This is the moving plate of a spring-applied holding brake, 5,000 a year. Springs push it against a friction ring; a magnet pulls it back 0.25 mm to release.

All sizes are about the shaft axis. The magnet's pole faces are rings, Ø96 to Ø112 and Ø134 to Ø152. Twelve springs of 87 N act at radius 71.5, at 15° and every 30° on. Four fixed posts, Ø8, stand at the same radius at 30°, 120°, 210° and 300°; they must guide the plate and take its torque. The friction ring is Ø116 to Ø133.5, with a friction of up to 0.4. Two coil leads leave the magnet at 90°, radius 71.5, and must get past the plate during assembly.

Between magnet and friction ring there is room for a plate of up to 7 mm. It runs dry, at up to 120 °C.

The plate closes the magnet's circuit, so it must be soft iron: mild steel S235, blanked, then ground flat on both faces because the gap is only 0.25 mm.

Its ring, Ø152 by Ø96, spans both poles; only the notches take a little from the outer one. To pull against 12 × 87 = 1,044 N the magnet needs about 2 mWb. At the inner pole's edge that flux crosses π × 112 × 4.8 = 1,690 mm², or 1.2 T, so 4.8 mm of thickness is not saturated.

Four notches, 8.4 mm wide and open to the rim, ride on the Ø8 posts. The braking torque on this face is at most 1,044 × 0.4 × 0.0624 = 26 Nm, about 90 N on each post. The notches end at radius 67.3, just outside the friction ring, so the rubbing face stays whole. A fifth notch at 90° lets the leads past.

The part in build123d (millimetres):

```python
"""Armature."""

from build123d import *

QUARTERS = (0, 90, 180, 270)
BRAKE_OD = 152
BRAKE_ID = 96
BRAKE_PCD = 143
BRAKE_SCREW_ANGLE = 30
ARMATURE_T = 4.8
SPACER_D, GUIDE_PLAY = 8, 0.4  # the spacers are the fixed posts; the notches are 0.4 wider

with BuildPart() as armature:
    with BuildSketch():
        Circle(BRAKE_OD / 2)
        Circle(BRAKE_ID / 2, mode=Mode.SUBTRACT)
        # Four notches ride on the spacers; the fifth passes the coil's leads as the brake goes in
        with Locations(*[Rot(0, 0, a) * Pos(BRAKE_PCD / 2 + 5, 0) for a in (*[BRAKE_SCREW_ANGLE + q for q in QUARTERS], 90)]):
            SlotCenterToCenter(10, SPACER_D + GUIDE_PLAY, mode=Mode.SUBTRACT)
    extrude(amount=ARMATURE_T)

result = armature.part
```
